We need the arm that carries one drive wheel of a driverless factory vehicle and swings 2° each way about a pin. Datum: the wheel's axle, 100 mm above the floor.

- Pin: 160 ahead of the axle, level with it. A boss of 40 mm diameter runs through the arm there and is fixed to it for good. The beam to the front caster, which stands 340 ahead of the pin, is fixed to the same boss, 14 clear of the arm's outer face. Arm and beam swing as one rocker, so the arm's bending passes through the boss into the beam.
- Hub reducer: sits on the arm's outer face with a 90 mm pilot and six M6 on a 112 circle, one of them on the line to the pin. Its flange is 130 across.
- Tyre: its middle is 60 outboard of the arm's middle.
- Chassis plate: its underside is 170 above the axle. A rubber buffer, 25 diameter × 15, stud M6 × 18, must meet it behind the axle at the end of the upward swing.

Load: 1,770 N upward at the tyre, and 60 N m of drive torque. Dry hall. 50 a year.

The arm has to hold a reducer square, reach a pin 160 away and carry a buffer high above the axle. All three lie in one plane, so one flat plate does it: 12 mm S235, laser-cut.

The outline is a disc of 68 radius round the reducer, tapering along tangents to 41 round the boss. The disc leaves 8.7 mm of steel outside the screw holes. At the boss, bending is 1,770 N × 0.16 m + 60 N m = 343 N m; across the 82 mm eye less its hole that gives 29 MPa. The offset tyre also twists the plate with 106 N m, which is why I don't go thinner.

A horn rises behind the axle to 147.3. With the 15 mm buffer on it, the buffer's far edge meets the chassis plate at 2°. The M6 thread goes into the horn's edge.

The boss hole has 0.3 mm of play for welding. Welding pulls the plate, and it is the outer face that holds the reducer square. So after welding the reducer's seat is skimmed and the 90 mm pilot bored in one setting, square to the boss's bore and centred on the screw circle. The laser cuts the pilot to 87 only; the program shows it finished.

CAD program (build123d, mm):

```python
"""Swing arm. The rear half of a rocker, about the axle; its horn carries a buffer."""

import math
from build123d import *

CLEAR = {3: 3.4, 4: 4.5, 5: 5.5, 6: 6.6, 8: 9, 10: 11}  # ISO 273 clearance holes
TOP_Z = 270
WHEEL_D = 200
AXLE_Z = WHEEL_D / 2
ARM_T = 12
ARM_L = 160
ARM_HUB_R = 68
EYE_R = 41
SWING = 2  # degrees each way
PILOT_D = 90
CASE_PCD = 112
CASE_SCREWS = 6
BOSS_D = 40
BUFFER_D = 25
BUFFER_H = 15
BUFFER_STUD = 18
HORN_W = 36
HORN_Y = ARM_HUB_R - HORN_W / 2


def buffer_seat(y, plate_z):
    """Height of the seat for a buffer at y that meets a plate's underside at the end of the swing."""
    angle, reach = math.radians(SWING), abs(y + ARM_L) + BUFFER_D / 2
    return round(AXLE_Z + (plate_z - AXLE_Z - reach * math.sin(angle)) / math.cos(angle) - BUFFER_H, 1)


HORN_Z = buffer_seat(HORN_Y, TOP_Z)
ADD, CUT = Mode.ADD, Mode.SUBTRACT


def circle_of(diameter, count, start=0):
    return [(diameter / 2 * math.cos(a := math.radians(start + 360 * k / count)), diameter / 2 * math.sin(a)) for k in range(count)]


def dots(spots, d, mode=ADD):
    with Locations(*spots):
        Circle(d / 2, mode=mode)


def turned(*profile, at=Plane.XY, angle=360, mode=ADD):
    """Revolves a profile of (diameter, height) about the plane's normal."""
    with BuildSketch(Plane(at.origin, x_dir=at.x_dir, z_dir=-at.y_dir)) as outline:
        Polygon(*[(d / 2, z) for d, z in profile], align=None)
    revolve(outline.sketch, Axis(at.origin, at.z_dir), angle, mode=mode)


def tapped(size, pitch, depth, spots, plane):
    """Blind threads into the plane's face, with the tap drill's room beyond them."""
    core, drilled = size - pitch, depth + 3 * pitch
    for u, v in spots:
        mouth = Plane(plane.from_local_coords((u, v)), x_dir=plane.x_dir, z_dir=plane.z_dir)
        turned((0, 0), (size, 0), (size, -depth), (core, -depth), (core, -drilled), (0, -drilled - 0.3 * core), at=mouth, mode=CUT)


lean = math.asin((ARM_HUB_R - EYE_R) / ARM_L)
u, v, top = -math.sin(lean), math.cos(lean), HORN_Z - AXLE_Z
with BuildPart() as arm:
    with BuildSketch(Plane.YZ):
        Circle(ARM_HUB_R)
        dots([(-ARM_L, 0)], 2 * EYE_R)
        Polygon(*[(y + r * u, way * r * v) for y, r, way in ((0, ARM_HUB_R, 1), (-ARM_L, EYE_R, 1), (-ARM_L, EYE_R, -1), (0, ARM_HUB_R, -1))], align=None)
        Polygon((-ARM_HUB_R, 0), (ARM_HUB_R, 0), (ARM_HUB_R, top), (ARM_HUB_R - HORN_W, top), align=None)
        Circle(PILOT_D / 2, mode=CUT)
        dots([(-ARM_L, 0)], BOSS_D + 0.3, CUT)
        dots(circle_of(CASE_PCD, CASE_SCREWS), CLEAR[6], CUT)
    extrude(amount=ARM_T / 2, both=True)
    tapped(6, 1, BUFFER_STUD + 2, [(0, HORN_Y)], Plane.XY.offset(top))

result = arm.part
```
